Design one link of a rover's track, the same piece all the way round on both sides. We need 192,000 a year.

Hinges are 9.2 mm apart and the track is 40 mm wide. The hinge pins are 1.5 mm steel, 39.5 mm long; under the head, 3 mm of the pin is knurled to 1.65 mm, and that must hold it in. The links bend 26° at each hinge round the sprocket.

The sprocket's two toothed discs are 2 mm thick, centred 10 mm either side of the track's middle, with teeth 2.7 mm wide at the hinge line. The wheels' discs run on the same two lines, and nothing but the track itself keeps it on them. The wheels' posts leave 7 mm free inside the rim.

Peak pull is 21 N. It has to grip floors and dry ground, and run without oil in grit.

Only moulding makes sense at this number, and acetal slides on steel pins without oil. Side cores form the two pin bores.

Six knuckles carry the pin in a 1.55 mm bore, and five swing on the next link's pin in a 1.75 mm bore, with 0.3 mm between neighbours. The free bore is set in by 0.12 mm, so the pitch comes out at 9.2 mm once the track pulls tight. The outer knuckle is 4 mm wide and takes the whole knurl.

Two windows pass the teeth: 3.7 mm wide and 3.4 mm long up to the next knuckle. Two tapered horns stand 7.2 mm from the middle, 0.9 mm inside the wheel discs, and keep the track on. They reach 4.5 mm past the rim, short of the posts.

Outside, a cross rib stands 3.5 mm above the hinge line for grip. It tapers, so the link leaves the mould.

The part in CadQuery (millimetres):

```python
"""Track link."""

import math

import cadquery as cq

SIDES = (-1, 1)
TRACK_W = 40
LINK_PITCH = 9.2
KNUCKLE_R, KNUCKLE_GAP = 1.8, 0.3
KNUCKLE_EDGES = (1.7, 5, 8.3, 11.7, 15.8)  # from the middle, where one hinge's knuckles give way to the other's
WEB_TOP = 0.2
RIB_H, RIB_END, RIB_DRAFT, RIB_RUN_OUT = 3.5, 4, 0.2, 3
WINDOW_LEAD = 0.8
HORN_Y, HORN_DEPTH = 7.2, 6.3
HORN_ROOT, HORN_TIP = (4.2, 1.8), (1.6, 1.2)
PIN_CLOSE, PIN_FREE, PIN_LEAD = 1.55, 1.75, 0.2
PIN_BORES = ((0, PIN_CLOSE), (LINK_PITCH - 0.12, PIN_FREE))  # the free bore is set in by the pin's play, so a taut track keeps its pitch


def knuckle_bands():
    """(from, to) across the link for the knuckles that carry a link's pin, and for those that swing on the next."""
    edges = [-TRACK_W / 2 - KNUCKLE_GAP / 2, *(-e for e in KNUCKLE_EDGES[::-1]), *KNUCKLE_EDGES, TRACK_W / 2 + KNUCKLE_GAP / 2]
    bands = [(a + KNUCKLE_GAP / 2, b - KNUCKLE_GAP / 2) for a, b in zip(edges, edges[1:])]
    return bands[0::2], bands[1::2]


def link_body():
    """The link without its pin holes: hinges along y at x = 0 and one pitch on, the tread toward +z."""
    r, clear = KNUCKLE_R, KNUCKLE_R + KNUCKLE_GAP
    tight, free = knuckle_bands()

    # web
    link = cq.Workplane("XY", origin=(clear, 0, -r)).box(
        LINK_PITCH - 2 * clear, TRACK_W, r + WEB_TOP, centered=(False, True, False)
    )

    # cross rib
    rib = (
        cq.Workplane("XY", origin=((clear + RIB_END) / 2, 0, WEB_TOP))
        .rect(RIB_END - clear, TRACK_W - 1)
        .workplane(offset=RIB_H - WEB_TOP)
        .rect(RIB_END - clear - 2 * RIB_DRAFT, TRACK_W - 1 - 2 * RIB_RUN_OUT)
        .loft()
    )
    link = link.union(rib)

    # knuckles and their necks
    for bands, hinge, nose, root, top in (
        (tight, 0, -r, (clear + RIB_END) / 2, r),
        (free, LINK_PITCH, LINK_PITCH + r, RIB_END, WEB_TOP),
    ):
        for a, b in bands:
            knuckle = (
                cq.Workplane("XZ", origin=(0, b, 0))
                .moveTo(root, -r)
                .lineTo(hinge, -r)
                .threePointArc((nose, 0), (hinge - math.sqrt(r**2 - top**2), top))
                .lineTo(root, top)
                .close()
                .extrude(b - a)
            )
            link = link.union(knuckle)

    # guide horn
    for side in SIDES:
        horn = (
            cq.Workplane("XY", origin=(LINK_PITCH / 2, side * HORN_Y, -HORN_DEPTH))
            .rect(*HORN_TIP)
            .workplane(offset=HORN_DEPTH - r)
            .rect(*HORN_ROOT)
            .loft()
        )
        link = link.union(horn)

    # windows for the sprocket's teeth
    for a, b in (tight[1], tight[-2]):
        window = (
            cq.Workplane("XZ", origin=(0, b + KNUCKLE_GAP, 0))
            .polyline([(RIB_END - WINDOW_LEAD, -r), (LINK_PITCH, -r), (LINK_PITCH, WEB_TOP), (RIB_END, WEB_TOP), (RIB_END, 0)])
            .close()
            .extrude(b - a + 2 * KNUCKLE_GAP)
        )
        link = link.cut(window)
    return link


link = link_body()
for x, d in PIN_BORES:
    link = link.cut(cq.Workplane("XZ", origin=(x, 0, 0)).circle(d / 2).extrude(TRACK_W / 2, both=True))

# The lead-in at both ends of the bore that holds the pin.
link = link.faces("<Y or >Y").edges(cq.selectors.RadiusNthSelector(0)).chamfer(PIN_LEAD)

result = link
```
